Eight cable wires must be guided into metal forks at the rear of a network jack. Datum: centre of the board's rear face; x along the rows, y rearward, z across them; mm.

- Forks: x ±2.7 and ±5.8, z ±6.7; 0.4 thick, 2.4 wide, tapering from y 1.5 to 1.7 wide at y 8.6. Wire centres: y 6.6; each tine spreads 0.16 there.
- Wire: 1.0 over insulation; 110 tool, 150 N.
- Board: 14 × 17.5 × 1.6, with a notch 5.6 high in the middle of each side, in to x ±5.05, for the housing's arms and the block's catches; solder tails 0.6 proud within x ±4.1, z ±5.5.
- Housing: rear face y −1.6; side recesses x ±7.0–8.2, 10.8 high, to y −4.7; sprung arms 5 high, barbs to x ±7.05, bearing at y 0.6. Pull 50 N.
- Cover hooks: 1.5 wide at x 0, tips z ±7.45, bearing at y 7.4. Cover ribs, which hold the wires down: 1.15 wide at the forks' x, within z ±5.95–8.05, to y 7.1.
- UL 94 V-0; 1,000,000 yearly.

PC V0 meets the flame rating and gives the floor behind the board some spring. In its injection mould, slots and pockets form from opposite ends along y, and slides form the undercut necks.

Slots 0.7 mm wide pinch the 1.0 mm insulation. Their floors at y 6.1 put the wire's centre at y 6.6, and flared mouths guide it in. Each pocket is 2.35 × 0.55 mm at the slot floor. That leaves 0.2 mm beside the tapered fork for a tine's 0.16 mm spread; the pocket's ends stop overbending.

Both rows are mirrored, so the block fits either way up. Side tongues enter the housing's recesses; behind them, catches overlap the barbs by 0.5 mm. The rim stands 0.1 mm short of the housing, giving the barbs room to drop in. A 1.2 mm pip on the thin floor then presses the board forward.

Each middle tower has a 0.5 mm ridge with a 65° back, which the cover's hook grips by 0.35 mm.

CAD program (CadQuery, mm):

```python
"""Terminal block. The brief's datum lies at x 0, y 18.4, z 8.8 here; the axes run the same way."""

from math import radians, tan
import cadquery as cq

DRAFT = 0.5
LEAN = tan(radians(DRAFT))
PLAY, FIT = 0.05, 0.1  # room on each side: close, and where moulded pieces must go together
BODY_W, SEAM_Y = 16.4, 16.8
FOOT, TOP_Z = 2, 19.6
MID_Z = (TOP_Z - FOOT) / 2
ARM_W = 5
ARM_X = (5.5, 6.5)
SNAP_Y = 19
BASE_Y, TIP_Y, TIP_R, END_R = 20.3, 29.5, 1.3, 1
RIM_Y = SEAM_Y + FIT  # the block can be pressed this much past its seat, so that the barbs drop in
TONGUE_H, TONGUE_Y, TONGUE_T = 10.6, 13.8, 1.1
ROW_IN, ROW_MID, ROW_NECK, ROW_OUT = 5.1, 6.7, 8.1, 8.8  # from the middle of the block
SLOT_X, SLOT_W, SLOT_Y, MOUTH = (-5.8, -2.7, 2.7, 5.8), 0.7, 24.5, 0.3  # 110-type slots, 22 to 26 AWG
WELL_W, WELL = 1.4, (5.85, 8.15)  # behind each slot's lips, for the punch tool and the cap's rib
GROOVE_W, GROOVE_DEPTH = 1, 0.3
NOTCH_W, NOTCH_Y, NOTCH_FLOOR = 2, 24.2, 7.3
RIDGE, RIDGE_Y, RIDGE_ANGLE = 0.5, 25.8, 65  # its steep back holds the cap with about 11 N a side
RIB_W, RIB_H = 1.2, 0.4
WINDOW_X = 4.7
POCKET_W, POCKET_T = 2.35, 0.55  # at the slot's floor; the pocket's ends save the tines from overbending
RELIEF_W, RELIEF_H = 10, 11.2
PIP_D, PIP_PRELOAD = 1.2, 0.04  # the relief's floor is a spring, and holds the board on the housing by this pip
BOARD_W = 14
BOARD_H = 17.5
BOARD_T = 1.6
FLOOR_Y = SEAM_Y + BOARD_T  # the board lies on the housing's rear face
RECESS_Y = FLOOR_Y + FIT + PLAY
TAIL_OUT = 0.6
RELIEF_Y = FLOOR_Y + TAIL_OUT + 2 * FIT
BLADE_W = 2.4
STUFFER_L = 4


def about(width, centre=0):
    """The two sides of a width."""
    return centre - width / 2, centre + width / 2


def both_sides(flank, centre=0):
    """An outline from its right flank."""
    return [(centre + u, *rest) for u, *rest in flank] + [(centre - u, *rest) for u, *rest in flank[::-1]]


def pad(x, y, z, taper=DRAFT):
    """A prism that spans x and z at y[0], and narrows by its draft toward y[1]."""
    plane = cq.Plane(
        origin=(sum(x) / 2, y[0], sum(z) / 2), xDir=(1, 0, 0), normal=(0, 1 if y[1] > y[0] else -1, 0)
    )
    return cq.Workplane(plane).rect(abs(x[1] - x[0]), abs(z[1] - z[0])).extrude(abs(y[1] - y[0]), taper=taper)


def profile(plane, span, points):
    """An outline on a plane, extruded over a span of its normal; a point's third number rounds that corner."""
    section = cq.Sketch().polygon([p[:2] for p in points + points[:1]])
    for u, v, r in (p for p in points if len(p) == 3):
        section = section.reset().vertices(cq.selectors.NearestToPointSelector((u, v, 0))).fillet(r)
    return cq.Workplane(plane).workplane(offset=span[0]).placeSketch(section.reset()).extrude(span[1] - span[0])


side, blade = BODY_W / 2, MID_Z + ROW_MID

# Upper half: base and one row of towers, whose heads stand proud of their necks
block = profile("YZ", about(BODY_W), [(p[0], MID_Z + p[1], *p[2:]) for p in [
    (RIM_Y, 0), (BASE_Y, 0), (BASE_Y, ROW_IN), (TIP_Y, ROW_IN + (TIP_Y - BASE_Y) * LEAN, TIP_R), (TIP_Y, ROW_OUT, TIP_R),
    (SLOT_Y + 0.6, ROW_OUT, 1), (SLOT_Y, ROW_NECK), (BASE_Y, ROW_NECK), (BASE_Y, TOP_Z - MID_Z, 0.5), (RIM_Y, TOP_Z - MID_Z)]])
block = block.intersect(pad(about(BODY_W), (RIM_Y, TIP_Y + 1), (-FOOT, TOP_Z)))
flanks = block.faces("<X or >X")
block = (
    flanks.edges()
    .filter(lambda e: e.Center().y > RIM_Y + PLAY and e.Center().z > MID_Z + PLAY)
    .fillet(0.3)
)
block = block.intersect(profile("XY", (MID_Z, TOP_Z), both_sides([(side, RIM_Y), (side, TIP_Y, END_R)])))

# Wire slots with flared mouths, grooves under them, and the blades' pockets with their funnels
for x in SLOT_X:
    half = SLOT_W / 2
    flank = [(half, SLOT_Y), (half + (TIP_Y - SLOT_Y) * LEAN, TIP_Y - 2 * MOUTH), (half + MOUTH, TIP_Y)]
    block = block.cut(profile("XY", (MID_Z, TOP_Z), both_sides(flank, x)))
    block = block.cut(pad(about(WELL_W, x), (TIP_Y, TIP_Y - STUFFER_L - 0.2), [MID_Z + z for z in WELL]))
    block = block.cut(pad(about(GROOVE_W, x), (BASE_Y, SLOT_Y), (MID_Z + ROW_NECK - GROOVE_DEPTH, TOP_Z), taper=0))
    for y, draft in ((RECESS_Y, 2 * DRAFT), (TIP_Y, DRAFT)):
        grow = 2 * abs(y - SLOT_Y) * tan(radians(draft))
        block = block.cut(pad(about(POCKET_W + grow, x), (y, SLOT_Y), about(POCKET_T + grow, blade), taper=draft))
    funnel = [(RECESS_Y, blade - 0.55), (RECESS_Y + 0.8, blade), (RECESS_Y, blade + 0.55)]
    block = block.cut(profile("YZ", about(BLADE_W + FIT, x), funnel))

# Middle tower: a rib, and a notch with the ridge that the cap clicks over
block = block.union(pad(about(RIB_W), (BASE_Y, NOTCH_Y), (blade, MID_Z + ROW_NECK + RIB_H), taper=0))
floor = MID_Z + NOTCH_FLOOR
block = block.cut(profile("YZ", about(NOTCH_W), [
    (NOTCH_Y, TOP_Z), (NOTCH_Y, floor), (RIDGE_Y, floor), (RIDGE_Y + RIDGE / tan(radians(RIDGE_ANGLE)), floor + RIDGE),
    (RIDGE_Y + 2 * RIDGE, floor + RIDGE), (TIP_Y, floor), (TIP_Y, TOP_Z)]))
block = block.mirror("XY", (0, 0, MID_Z), union=True)

# Recess for the board, and a relief for its solder joints that fits either way up
block = block.cut(pad(about(BOARD_W + 2 * FIT), (RIM_Y, RECESS_Y), about(BOARD_H + 3 * FIT, MID_Z)))
block = block.cut(pad(about(RELIEF_W), (RECESS_Y, RELIEF_Y), about(RELIEF_H, MID_Z), taper=0))
pip = (
    cq.Workplane("XZ", origin=(0, RELIEF_Y, MID_Z))
    .circle(PIP_D / 2)
    .extrude(RELIEF_Y - FLOOR_Y + PIP_PRELOAD, taper=2 * DRAFT)
)
block = block.union(pip)

# Side tongues; behind each, a catch and a window for the housing's snap arm
for s in (-1, 1):
    block = block.union(pad((s * (side - TONGUE_T), s * side), (RIM_Y, TONGUE_Y), about(TONGUE_H, MID_Z)))
    z = about(ARM_W + 3 * FIT, MID_Z)
    block = block.cut(pad((s * WINDOW_X, s * (side - TONGUE_T)), (RECESS_Y, BASE_Y), z, taper=0))
    block = block.union(profile("XY", z, [(s * x, y) for x, y in [
        (side - TONGUE_T, RIM_Y), (ARM_X[1] + PLAY, SNAP_Y - 0.2), (ARM_X[1] + PLAY, SNAP_Y),
        (side - TONGUE_T / 2, SNAP_Y), (side - TONGUE_T / 2, RIM_Y)]]))

result = block
```
